Please design the clamp for a rubber flap inside a pool robot's debris tray.

The flap is a 1.5 mm silicone sheet, 120 mm long, with two 5.8 mm holes 72 mm apart. It lies on a ledge 2 mm wide that runs between and past two bosses of 7 mm diameter, level with the ledge. The bosses have pilots for 2.9 mm thread-forming screws, 13 mm long, with 5.5 mm heads.

Take the line through the screws as datum. The suction mouth's rim begins 8.4 mm to one side of it, and the flap must be free to bend up from 5 mm on. Behind the line the flap ends at 6 mm.

The rubber should be squeezed by about a fifth, whatever the assembler's screwdriver does. The mouth is 112 mm long and should be held along its whole length. Everything sits in chlorinated water with sand. Two per robot: 60,000 a year.

The squeeze must not depend on the screw, so the strip carries its own stops. Two collars, 5.6 mm across, pass through the flap's holes and land on the bosses. They are 1.2 mm long, so beside them the 1.5 mm rubber loses 0.3 mm, a fifth, and any further tightening goes from plastic to plastic.

Moulding gives bar and collars in one piece, where a cut metal strip would need separate spacers. Polypropylene is cheap and unharmed by chlorine.

The bar is 112 mm long, like the mouth, and 8 mm wide. Its edge is therefore 4 mm from the screw line, which leaves the flap free where it has to bend and still covers the 5.5 mm screw heads. It is only 1 mm thick, because a steel flat on top of it keeps the pressure up in the 72 mm between the screws. The ends have 3 mm corners so that leaves catch less. The 3.2 mm screw holes run straight through bar and collar.

Squeezed by a fifth, silicone of about 2.5 MPa pushes back with 0.2 x 2.5 x 2 = 1 N per mm of ledge. Even a 3 mm bar of plastic alone has only 8 x 3³ / 12 = 18 mm⁴, and at polypropylene's 1300 MPa that load would bow it by 9 mm between the screws, its free ends counted. The whole squeeze is 0.3 mm, so in the middle nearly all of it would be lost. A flat of 316 stainless steel, 112 x 8 x 4 mm, deburred, with 3 mm corners like the bar's and 3.2 mm holes 72 mm apart, therefore lies on top of the bar under the screw heads. The flat bows by 0.03 mm and leaves 0.27 mm of squeeze, 18%.

Collar, bar and flat take up 1.2 + 1 + 4 = 6.2 mm of the 13 mm screws, which leaves 6.8 mm in the bosses, over twice the screw's diameter. A 3 mm bar under the flat would leave only 4.8 mm, point included.

The model of the moulded strip, in build123d (the steel flat is a piece of its own):

```python
"""Flap strip."""

from math import radians, tan
from build123d import *

DRAFT = tan(radians(1))
RIB_DRAFT = tan(radians(0.6))
CLEAR = {2.2: 2.5, 2.9: 3.2, 3.5: 3.9, 4: 4.5, 4.2: 4.6}  # clearance holes, by screw diameter
INLET_HALF = (56, 9)
FLAP_SCREW_X = 36
STRIP_T = 1  # a steel flat of the same outline, 4 thick, lies on it and keeps it straight
STRIP_COLLAR = (5.6, 1.2)


def outline(points, z=0, grow=0):
    """A face through corners (x, y) or (x, y, radius), offset outward by grow."""
    spots = [Vector(p[0], p[1], z) for p in points]
    hand = 1 if sum(a.cross(b).Z for a, b in zip(spots, spots[1:] + spots[:1])) > 0 else -1
    corners = []
    for k, (p, here) in enumerate(zip(points, spots)):
        come, go = (here - spots[k - 1]).normalized(), (spots[(k + 1) % len(spots)] - here).normalized()
        out = (come + go).cross(Vector(0, 0, hand)) / (1 + come.dot(go))
        here, bulge = here + out * grow, 1 if come.cross(go).Z * hand > 0 else -1
        if len(p) == 2:
            corners.append([here])
            continue
        radius = max(p[2] + bulge * grow, 0.2)
        back = radius * tan(radians(come.get_angle(go)) / 2)
        corners.append([here - come * back, here - (out - out.normalized()) * radius * bulge, here + go * back])
    edges = []
    for corner, following in zip(corners, corners[1:] + corners[:1]):
        edges += [Edge.make_three_point_arc(*corner)] if len(corner) == 3 else []
        edges.append(Edge.make_line(corner[-1], following[0]))
    return Face(Wire(edges))


def oblong(x0, x1, y0, y1, radius=0):
    return [(x, y, radius)[: 3 if radius else 2] for x, y in [(x0, y0), (x1, y0), (x1, y1), (x0, y1)]]


def wall(points, z0, z1, draft=DRAFT, grow=0, mode=Mode.ADD):
    """A drafted extrusion, true to its outline at z0 and narrower toward z1 (wider, if the draft is negative)."""
    add(Solid.make_loft([outline(points, z, grow - draft * abs(z - z0)).outer_wire() for z in (z0, z1)], True), mode=mode)


def pin(d, z0, z1, draft=DRAFT, mode=Mode.ADD):
    """A boss or cored hole of diameter d at z0, narrower toward z1 (wider, if the draft is negative)."""
    base, high = Plane((0, 0, z0), x_dir=(1, 0, 0), z_dir=(0, 0, z1 - z0)), abs(z1 - z0)
    add(Solid.make_cone(d / 2, d / 2 - draft * high, high, base) if draft else Solid.make_cylinder(d / 2, high, base), mode=mode)


def bore(d, z0, z1, draft=0):
    pin(d, z0, z1, draft, Mode.SUBTRACT)


with BuildPart() as strip:
    wall(oblong(-INLET_HALF[0], INLET_HALF[0], -4, 4, 3), 0, STRIP_T)
    with GridLocations(2 * FLAP_SCREW_X, 0, 2, 1):
        pin(STRIP_COLLAR[0], 0, -STRIP_COLLAR[1])
        bore(CLEAR[2.9], -STRIP_COLLAR[1], STRIP_T, -RIB_DRAFT)

result = strip.part
```
